The wrist of our palletizing arm swings freely on a shaft through the forearm's tip. Take the middle of the tip as datum; everything is the same on both sides. The tip has a 25 mm H7 bore out to 41 mm, with an M8 thread running square into it at the middle. From 52.5 to 67 mm sits the inner ring of a taper roller bearing, 25 mm bore, which must slide on so that its preload can be set. A spacer fills the gap. The end covers leave free room out to 81 mm.

A crash can put 3 kN on the pivot; assume one bearing takes it all. Fitters must be able to draw the shaft out on site. 300 a year.

Everything on this shaft slides, so one plain diameter does: 24.98 mm ground from end to end, 0.02 under the bores. It is 134 mm long and ends flush with the bearing rings.

The worst bending is at the edge of the tip's bore. From there to the bearing's middle is 19 mm, so 3 kN gives 57 Nm and about 37 MPa in a 25 mm round. Strength is not the limit. I choose tempered 42CrMo4 for a surface that resists marking where rings and tip bear on it.

At the middle I turn a groove 9 mm wide down to 22 mm. The M8 set screw presses on its floor, so any burr it raises stays below the ground surface and the shaft still draws out. The 1 mm end chamfers lead it into the bores.

The part in FreeCAD (millimetres):

```python
"""Wrist shaft."""

import FreeCAD as App
import Part
from FreeCAD import Vector

SLIP = 0.02
TAPER_BORE = 25
JOURNAL = TAPER_BORE - SLIP
EAR_OUTER = 70
CAP_SPIGOT = 2

SHAFT_HALF, SHAFT_GROOVE = EAR_OUTER - CAP_SPIGOT - 1, (22, 9)


def bar(d, z0, z1):
    """A plain round about z, from z0 to z1."""
    return Part.makeCylinder(d / 2, z1 - z0, Vector(0, 0, z0))


shaft = bar(JOURNAL, -SHAFT_HALF, SHAFT_HALF)
end_edges = [e for e in shaft.Edges if abs(e.CenterOfMass.z) > SHAFT_HALF - 0.01]
shaft = shaft.makeChamfer(1, end_edges)

groove = bar(TAPER_BORE + 2, -SHAFT_GROOVE[1] / 2, SHAFT_GROOVE[1] / 2)
groove = groove.cut(bar(SHAFT_GROOVE[0], -SHAFT_GROOVE[1] / 2, SHAFT_GROOVE[1] / 2))
shaft = shaft.cut(groove)

result = shaft
Part.show(result)
```
